Each lift motor of a drone hangs under a plate that closes the underside of a nylon pod. The same plate carries the motor's speed controller. Datum: motor axis; y outward along the boom, mm.

- Pod: opening 51 × 181, from y −121.5 to 59.5; M3 inserts at x ±20.5, y −114, −52 and 52
- Motor: base Ø56 below the plate, four M4 on a 40 circle, screws put in from above
- Controller: 32 × 72, below the plate, centred at y −85; M3 screws from above at y −100 and −70
- Its connector, 10 × 20 with the long side across, passes up through the plate at y −112
- Load: 150 N up and 5.4 N m about the motor axis
- Warm controller, damp air
- Light matters
- 240 a year

Everything mounts on one plane, so this can stay a flat plate. Laser cutting makes the whole outline and every hole in one pass, with no tooling.

Stiffness and bearing under small screws favour 6061-T6 at 3.04 mm. Take the motor's 150 N in the middle of the 104 mm between screw rows. The bending is 3900 N mm, and the 18 mm centre hole leaves 32 mm of width, so the stress is 3900/(32 × 3.04²/6) = 79 MPa. The alloy yields near 275.

The plate is 50 × 180 mm, which leaves 0.5 mm all round in the pod. Its six pod holes are 3.6 mm, a little wide, because inserts melted into nylon wander. The connector's window has 1 mm to spare on each side. A 30 × 18 mm slot beyond the motor's screws saves some mass. Tumbling breaks the edges, and the plate is anodised.

The model, in FreeCAD:

```python
"""Motor plate. Carries a lift motor and its controller below it."""

import math
import FreeCAD as App
import Part
from FreeCAD import Vector

MOUNT_T, MOUNT_W, MOUNT_Y = 3.04, 50, (-121, 59)
MOUNT_PITCH = 41
MOUNT_ROWS = (-114, -52, 52)
MOUNT_SCREWS = [(x, y) for y in MOUNT_ROWS for x in (-MOUNT_PITCH / 2, MOUNT_PITCH / 2)]
ESC_PITCH = 30
ESC_Y = -85
ESC_PLUG = (10, 20, 12)
ESC_PLUG_Y = -27
LIFT = dict(d=88, h=42, base=56, pcd=40, stack=20, teeth=36)
CLEARANCE = {3: 3.4, 4: 4.5, 5: 5.5, 6: 6.4}
COARSE = {2.2: 2.7, 2.9: 3.5, 3: 3.6, 4: 4.8, 5: 5.8}  # clearance holes over printed bosses


def run(ends):
    return ends[1] - ends[0]


def circle_of(diameter, count=4, first=45):
    return [(diameter / 2 * math.cos(a), diameter / 2 * math.sin(a)) for a in (math.radians(first + 360 * k / count) for k in range(count))]


def hole(x, y, radius):
    return Part.makeCylinder(radius, MOUNT_T, Vector(x, y, 0))


def rounded_plate(width, length, radius, y):
    """A plate centred on (0, y), with its upright edges rounded."""
    box = Part.makeBox(width, length, MOUNT_T, Vector(-width / 2, y - length / 2, 0))
    upright = [e for e in box.Edges if e.BoundBox.ZLength > MOUNT_T / 2]
    return box.makeFillet(radius, upright)


def slot(overall, width, y):
    """A slot along x, centred on (0, y)."""
    r = width / 2
    c = overall / 2 - r
    edges = [
        Part.LineSegment(Vector(-c, y - r, 0), Vector(c, y - r, 0)).toShape(),
        Part.Arc(Vector(c, y - r, 0), Vector(c + r, y, 0), Vector(c, y + r, 0)).toShape(),
        Part.LineSegment(Vector(c, y + r, 0), Vector(-c, y + r, 0)).toShape(),
        Part.Arc(Vector(-c, y + r, 0), Vector(-c - r, y, 0), Vector(-c, y - r, 0)).toShape(),
    ]
    return Part.Face(Part.Wire(edges)).extrude(Vector(0, 0, MOUNT_T))


def controller_holes(pitch, *plugs):
    """For a controller's two screws, and for its connectors: y and size."""
    holes = [hole(0, y, CLEARANCE[3] / 2) for y in (-pitch / 2, pitch / 2)]
    for y, size in plugs:
        holes.append(rounded_plate(size[1] + 2, size[0] + 2, 1, y))
    return holes


def mount_outline():
    return rounded_plate(MOUNT_W, run(MOUNT_Y), 5, sum(MOUNT_Y) / 2)


cuts = [hole(0, 0, 9)]
cuts += [hole(x, y, CLEARANCE[4] / 2) for x, y in circle_of(LIFT["pcd"])]
cuts += [hole(x, y, COARSE[3] / 2) for x, y in MOUNT_SCREWS]
cuts += [h.translated(Vector(0, ESC_Y, 0)) for h in controller_holes(ESC_PITCH, (ESC_PLUG_Y, ESC_PLUG))]
cuts.append(slot(30, 18, 36))

plate = mount_outline().cut(cuts)

result = plate
Part.show(result)
```
